- One shaft carries both legs of a 265 mm toy robot. The legs swing 15° each way on it.
- Datum: the middle of the robot, on the hip axis. All positions are the same on both sides.
- Hip block: an acetal cheek from 16.2 to 23.3 mm, which must hold the shaft fast. The bores can be made to suit it.
- Thigh: plastic bearings from 23.5 to 30.5 mm and from 37.2 to 42.8 mm. The outer one ends in a flat seat with an 8.3 mm recess round the axis.
- The legs are pushed on from the ends and must be kept on, free to turn, yet removable for repair.
- Worst load: 30 N sideways on a foot, 131 mm below the axis, for ten seconds.
- Dry rooms. 100,000 a year.

The sideways push bends the shaft most where it leaves the cheek: 30 × 131 = 3,930 N mm. A 6 mm shaft sees 185 MPa, a 5 mm one 320 MPa. Low-carbon steel wire suits 6 mm, and a harder steel would only make the ends costlier to tap.

At this volume I cut it from wire and point both ends in one blow, with 0.5 mm chamfers that lead it into cheeks and bearings. A knurl under one cheek only is enough to hold it, so the other cheek's bore isn't scraped on the way through. Nickel plating keeps it clean in the bearings.

It is 86 mm long, so each end stands 0.2 mm proud of the thigh's seat. A washer-head screw tightens against the steel and leaves the leg that much play outward, besides the 0.2 mm between its inner bearing and the cheek. Both ends are tapped M3, 7.5 mm deep in a 10 mm hole. The holes end some 32 mm from the middle, well outside the section that bends most.

The part in FreeCAD (millimetres):

```python
"""Hip shaft. Knurled under one cheek of the hip block, and tapped at both ends; the knurl is drawn smooth."""

import math
import FreeCAD as App
import Part
from FreeCAD import Vector

Z = Vector(0, 0, 1)
HIP_SHAFT_D = 6
HIP_SHAFT_L = 86
SHAFT_POINT = 0.5  # the chamfer on both ends
HIP_SCREW_D = 3
HIP_TAP_L = 7.5
HIP_DRILL_D = 2.5
HIP_DRILL_L = 10


def tan(degrees):
    return math.tan(math.radians(degrees))


tap, drill = HIP_SCREW_D / 2, HIP_DRILL_D / 2
shaft = Part.makeCylinder(HIP_SHAFT_D / 2, HIP_SHAFT_L, Z * (-HIP_SHAFT_L / 2))
shaft = shaft.makeChamfer(SHAFT_POINT, [e for e in shaft.Edges if isinstance(e.Curve, Part.Circle)])
for end in (1, -1):
    at, way = Z * (end * HIP_SHAFT_L / 2), Z * -end
    shaft = shaft.cut(Part.makeCylinder(tap, HIP_TAP_L, at, way))
    hole = Part.makeCylinder(drill, HIP_DRILL_L, at, way)
    point = Part.makeCone(drill, 0, drill * tan(31), at + way * HIP_DRILL_L, way)
    shaft = shaft.cut(hole.fuse(point))

result = shaft
Part.show(result)
```
